Boards and worktops rest on this member, the top of a sawhorse that carries 1960 N, spread out or all at the middle. It stands on two steel brackets centred 278.5 mm either side of mid-length, the datum, each with a pad 25 mm wide and permanently joined to its underside. At 321.5 mm either side, a turning stop is held to the rear face by a rivet with a 4 mm tail. The rivet's axis is at mid-height, the stop's lip bears on the underside 12.5 mm below it, and the stop reaches 12 mm further out. Turned down, it comes to rest with its lip against the underside again, 18.1 mm outside the rivet. The ends are closed by 2 mm caps, and the whole may be 760 mm long at most. It is left out in the rain; 60,000 a year.

The load at the middle sets the section: 1960 × 557/4 = 273 Nm. The lip fixes the height at 25 mm, so wall and steel are what I can choose.

A 25 x 25 mm tube with a 1 mm wall would see 386 MPa. With 2 mm the section modulus is about 1230 mm³ and the stress 222 MPa. S235 would leave only 6%, so the tube is S355, with a factor of 1.6. It sags about 2.2 mm.

The tube is 681 mm long, 685 mm with its caps. Upright, the stops end at 333.5 mm, 7 mm short of the tube's ends. Turned down, their lips meet the underside at 339.6 mm, only 0.9 mm inside the ends, so the tube can't be shortened.

The only holes are two of 4.1 mm in the rear wall, for the stops' rivets. They lie outside the brackets, where bending is small, and the top face stays whole.

It is sawn and drilled, its brackets are welded on, and it is then zinc plated, with open ends so that the bath drains.

The part in FreeCAD (millimetres):

```python
"""Top bar."""

import FreeCAD as App
import Part
from FreeCAD import Vector

TUBE = 25
BAR_WALL, BAR_R = 2, 3  # the top bar's wall and corners
BAR_LENGTH, PLUG_CAP = 685, 2
STOP_X = 643 / 2
STOP_HOLE = 4.1


def rounded_bar(size, r):
    length = BAR_LENGTH - 2 * PLUG_CAP
    box = Part.makeBox(length, size, size, Vector(-length / 2, -size / 2, -size / 2))
    long_edges = [e for e in box.Edges if e.Length > size + 1]
    return box.makeFillet(r, long_edges)


bar = rounded_bar(TUBE, BAR_R).cut(rounded_bar(TUBE - 2 * BAR_WALL, BAR_R - BAR_WALL))

stop_holes = [
    Part.makeCylinder(STOP_HOLE / 2, 2 * BAR_WALL, Vector(x, TUBE / 2, 0), Vector(0, -1, 0))
    for x in (-STOP_X, STOP_X)
]

result = bar.cut(stop_holes)
Part.show(result)
```
